Inside a robot's hollow aluminium upright, three timing belts 10 mm wide run up past the front wall, and this part protects the wall where a slack belt would rub it. The belts' centres are -18, -5.5 and +18 mm from the wall's middle, and their backs run 15.4 mm from its inner face; the wall is 6 mm thick, 72 mm wide inside, and has ten 4.5 mm holes in two rows 16 mm apart, five to a row at a pitch of 110 mm, centred on the part. Contact is light and rare, nothing may stand up into a belt's way, the part is fixed from outside the upright, and 120 are needed a year.

A belt should meet a smooth, hard face rather than soft aluminium. A 4 mm strip of stainless 304 gives that and needs no coating that could rub off. It leaves 11.4 mm to a tight belt's back, so it is touched only when a belt goes slack.

The strip is 470 mm long: four steps of 110 mm and 15 mm beyond the last holes. It is laser cut with 4 mm corner radii, and its ten holes are tapped M4. With threads in the strip, screws enter from outside and no nuts are needed in the closed upright. A 10 mm screw passes 6 mm of wall and 4 mm of strip and ends flush.

The strip is 50 mm wide, so that it lies under all three belts. The outer belts' edges run 23 mm from the middle; the strip reaches 2 mm past them and leaves 11 mm to each of the upright's side walls. A 30 mm strip would take in the two rows of holes and the whole middle belt, but only the inner 2 mm of each outer one: the other 8 mm, if slack, would hang over the strip's raised edge with bare aluminium behind it.

The part in FreeCAD (millimetres):

```python
"""Wear strip. Lines the front wall, where a slack belt would rub."""

import FreeCAD as App
import Part
from FreeCAD import Vector

NEAR, FAR = -1, 1  # the robot's right and left side, along the strip's x
SIDES = (NEAR, FAR)
STRIP = (50, 470, 4)  # reaches 2 mm past the outer belts' edges
STRIP_PITCH = (16, 110)

STRIP_HOLES = [Vector(way * STRIP_PITCH[0] / 2, k * STRIP_PITCH[1], 0) for k in range(-2, 3) for way in SIDES]


def holes(shape, places, diameter, depth):
    return shape.cut([Part.makeCylinder(diameter / 2, depth, place) for place in places])


strip = Part.makeBox(*STRIP, Vector(-STRIP[0] / 2, -STRIP[1] / 2, 0))
corners = [e for e in strip.Edges if abs(e.CenterOfMass.z - STRIP[2] / 2) < 0.01]
strip = strip.makeFillet(4, corners)
strip = holes(strip, STRIP_HOLES, 4, STRIP[2])

result = strip
Part.show(result)
```
